Keep a small motor in its tubular holder on a toy quadcopter, and let the owner open it by hand to change the motor. Heights are from the holder's rim, on the motor axis.

- Holder: 11.2 mm outside diameter. At ±y it has ears 4.9 mm wide, rising 2.4 mm, and barbs 2.3 mm wide whose undersides are at -1.5 mm and tips 6.1 mm from the axis.
- Motor can: 8.5 mm in diameter, top at 6.4 mm. It gets warm and needs air.
- A propeller hub, 4.4 mm in diameter, turns on the axis from 7.3 mm up. Its blades sweep down to 9.7 mm.
- On the -x side a plate reaches to 5.7 mm from the axis, up to 0.7 mm.
- Pulling off a propeller can drag the motor upward with 40 N for a moment.
- Volume: 200,000 a year.

Opening by hand rules out screws and glue, so the cap snaps on. Two loops drop over the barbs. Their legs are 1 mm thick and 5 mm long, and spring out 0.3 mm: as plain cantilevers, 1.5 x 1 x 0.3/4.95² = 1.8% strain. ABS takes that for occasional use.

If the loops take the whole 40 N, each crossbar of 1.1 x 1 mm carries 20 N over a span of about 2.8 mm. With fixed ends that is 7 N mm on 0.2 mm³, or 35 MPa. This is close to what ABS bears, so it needs a pull test.

The top is 1.2 mm thick and clears the can by 0.2 mm. Its 5.4 mm hole leaves 0.5 mm round the hub, which starts slightly inside it.

Four windows 3 mm wide let air reach the can. They run out through the top edge, so the two halves of the injection mould form them, and the loops, by closing on each other without slides.

The part in build123d (millimetres):

```python
"""Pod cap. Drawn at its height on the pod, the motor's holder: z = 0 is the pod's underside, and its rim is at z = 16. Four windows show the motor's can; two loops snap over the barbs."""

import math
from build123d import *

DRAFT, SHUT_OFF = 0.6, 3        # on walls, and where one half of a mould closes on the other
POD_D = 11.2
POD_H = 16
POD_EDGE = 0.5
LEDGE_Z = 2.4
MOTOR_ROOM = 0.2
CATCH_Z = 14.5                  # underside of the barbs
LATCH_PLAY = 0.15
CAP_D, CAP_TOP_D, CAP_T, CAP_HOLE, CAP_BORE = 11.2, 10.8, 1.2, 5.4, 8.7
WINDOW_W, WINDOW_Z, WINDOW_R = 3, 20.4, 3.95
LOOP_W, LOOP_GAP, LOOP_T, LOOP_BAR, LOOP_ROOT, LOOP_TOP = 5.8, 2.7, 1, 1.1, 19.3, 20.4
LOOP_Y, LOOP_FOOT = POD_D / 2 + 0.25, CATCH_Z - LATCH_PLAY - LOOP_BAR
MOTOR_L = 20
CAP_H = LEDGE_Z + MOTOR_L + MOTOR_ROOM + CAP_T
UP = (Align.CENTER, Align.CENTER, Align.MIN)
SLOPE = math.tan(math.radians(DRAFT))


def drafted(length, width, height, z=0, angle=DRAFT):
    """A block that stands at z and narrows upward."""
    with BuildPart(mode=Mode.PRIVATE) as block:
        with BuildSketch(Plane.XY.offset(z)):
            Rectangle(length, width)
        extrude(amount=height)
        draft(block.faces().filter_by(Plane.XY, reverse=True), Plane.XY.offset(z), angle)
    return block.part


def cap_room():
    """The inside of the cap: the motor's room, and the notches behind the two loops."""
    with BuildPart(mode=Mode.PRIVATE) as room:
        add(drafted(LOOP_W, 2 * LOOP_Y, LOOP_ROOT - LOOP_FOOT, LOOP_FOOT, SHUT_OFF))
        fillet(room.edges().group_by(Axis.Z)[-1].filter_by(Axis.X), LOOP_T / 3)
        with Locations((0, 0, POD_H)):
            Cone(CAP_BORE / 2, CAP_BORE / 2 - (CAP_H - CAP_T - POD_H) * SLOPE, CAP_H - CAP_T - POD_H, align=UP)
    return room.part


def loop_gap():
    """The opening between a loop's two legs."""
    with BuildPart(mode=Mode.PRIVATE) as gap:
        with BuildSketch(Plane.XZ):
            with Locations((0, LOOP_FOOT + LOOP_BAR)):
                Trapezoid(LOOP_GAP + 0.15, LOOP_TOP - LOOP_FOOT, 90 - DRAFT, rotation=180, align=(Align.CENTER, Align.MAX))
        extrude(amount=POD_D, both=True)
    return gap.part


with BuildPart() as cap:
    with Locations((0, 0, POD_H)):
        Cone(CAP_D / 2, CAP_TOP_D / 2, CAP_H - POD_H, align=UP)
    fillet(cap.edges().sort_by(Axis.Z)[-1], POD_EDGE)
    with BuildPart() as loops:
        add(drafted(LOOP_W, 2 * (LOOP_Y + LOOP_T), LOOP_TOP - LOOP_FOOT, LOOP_FOOT, SHUT_OFF))
        fillet(loops.edges().group_by(Axis.Z)[-1].filter_by(Axis.X), 0.9)
        add(loop_gap(), mode=Mode.SUBTRACT)
    add(cap_room(), mode=Mode.SUBTRACT)
    with Locations((0, 0, WINDOW_Z)):
        with PolarLocations(WINDOW_R, 4, 45):
            Box(POD_D, WINDOW_W, CAP_H, align=(Align.MIN, Align.CENTER, Align.MIN), mode=Mode.SUBTRACT)
    with Locations((0, 0, CAP_H)):
        Hole(CAP_HOLE / 2)

result = cap.part
```
